Above the handle, the hoist's rope ends in an eye pinned in a steel block. The block slides in the handle's cap: when the rope goes slack it sinks, and a sensor stops the hoist. We need a sleeve that covers eye and pin and ends this movement.

Datum: the cap's top face, with the rope taut.
- The block is 21.9 mm in diameter and stands 34 mm above the datum.
- The 8 mm pin crosses it 22 mm up and must not work out.
- Above the block the eye is up to 14 mm wide. It narrows to a 9 mm terminal, which ends 88 mm up.
- The block must stop after sinking 3 mm.
- A coiled cable, 91 mm inside, gathers round the sleeve and must not catch on it.

The stop takes about 10 N. A fitter removes the sleeve to change the rope. Yearly need: 200.

With only 10 N on it, the sleeve can be plastic. Acetal turns well from rod and does not scratch the cable or the rope.

The lower bore is 22 mm and the upper 20 mm. The step between them rests on the block's top, so the sleeve's height needs no setting. Its foot then hangs 3 mm above the cap, which is the whole slack travel. The lower bore also closes both ends of the pin's hole.

The sleeve reaches 109 mm above the cap, past the end of the terminal. Outside it is 36 mm for the lower 46 mm, then tapers to 24 mm, so turns of the coil slide down over it.

The 7 mm wall at the foot gives an M3 set screw enough thread in plastic. That one screw holds the sleeve on the block; three turns back, it lets the sleeve lift off and the pin is free. At the stop the cap pushes the sleeve up, away from its step, and on a smooth block only the screw's friction takes the 10 N. Acetal creeps, so such a grip fades. The screw's tip therefore belongs in a dimple, whose edge holds the sleeve after 0.1 mm of play. The block doesn't have it yet and must get it before the sleeve is made. Its designer is asked for this dimple: flat-bottomed, 3.2 mm wide and 1 mm deep, 25 mm below the block's top (9 mm above the datum) and square to the pin.

The part in FreeCAD (millimetres):

```python
"""Rope sleeve. z points up; the cap's top face, the brief's datum, lies at z = 116."""

import FreeCAD as App
import Part
from FreeCAD import Vector

edge = 0.5

SLACK_TRAVEL = 3
SWIVEL_CAP_END = 116
ROPE_BLOCK_END = 150

start = SWIVEL_CAP_END + SLACK_TRAVEL
end = 225
slope = (24 - 36) / 2 / (end - 165)

# The (r, z) corners of the outside and then the bore, with the square edges chamfered.
outside = [
    (36 / 2 - edge, start),
    (36 / 2, start + edge),
    (36 / 2, 165),
    (24 / 2 - slope * edge, end - edge),
    (24 / 2 - edge, end),
]
bore = [
    (22 / 2 + edge, start),
    (22 / 2, start + edge),
    (22 / 2, ROPE_BLOCK_END),
    (20 / 2 + edge, ROPE_BLOCK_END),
    (20 / 2, ROPE_BLOCK_END + edge),
    (20 / 2, end - edge),
    (20 / 2 + edge, end),
]
points = [Vector(r, 0, z) for r, z in outside + bore[::-1]]
section = Part.Face(Part.makePolygon(points + points[:1]))
SLEEVE = section.revolve(Vector(0, 0, 0), Vector(0, 0, 1), 360)

# M3, through; the screw's tip needs a dimple, which the block doesn't have yet
SLEEVE_LOCK = Part.makeCylinder(3 / 2, 7.5 + 1, Vector(18 + 1, 0, 125), Vector(-1, 0, 0))

result = SLEEVE.cut(SLEEVE_LOCK)
Part.show(result)
```
